The side panels of a sealed oil tank are folded from 1.75 mm sheet, and their plain rims, 10 high, must join oil-tight to the 5 mm edge of the tray below and to an 8 mm band above; a strip behind each rim gives that seam body (eight a tank, 4,000 a year). The sheet stands 3 out from the inner face of tray and band, the fins' oil ways open 11.75 from the panel's edge, and the wall pushes outward with 14 N per mm. Along the tank the strip has the room between a seam plate that ends 38 from the middle and an end plate that begins at 520, and the coils stand 22 inside the tray's face at the nearest.

A weld between 1.75 mm sheet and a 5 mm edge easily burns through the sheet. The strip lies behind the rim and takes up the heat: together they offer 4.75 mm of steel to the tray's 5.

It is S235, like a tank that is welded throughout. The section is 10 x 3, a plain flat bar, so the saw only has to cut it to length. At 4,000 a year that is the least work.

The 3 fills the step between the sheet and the tray's inner face, so the strip ends flush and takes no room from the coils. The 10 covers the whole rim and stops 1.75 short of the oil ways, which stay open. Between the seam plate and the end plate there are 482. The strip is 478 long and has 2 to spare at each end, so it drops in without fitting.

The model, in OpenSCAD:

```openscad
// Side backing. It stands on the tray's edge or lies under the top band's, behind a panel's plain rim.
// x = 0 is the strip's own middle, 279 from the tank's; y = 0 is the sheet's inner face, and the tank's inside is toward -y

$fn = 96;

wall_t = 1.75;
fin_gap = 8;
fin_pitch = 41.5;
fin_rim = 10;
fin_w = fin_gap + 2 * wall_t;
side_fins = 12;
side_end = 15;
backing_t = 3;
backing_short = 20;

function panel_length(count, end) = 2 * end + fin_w + (count - 1) * fin_pitch;

module side_backing() {
    length = panel_length(side_fins, side_end) - backing_short;
    translate([-length / 2, -backing_t, 0])
        cube([length, backing_t, fin_rim]);
}

side_backing();
```
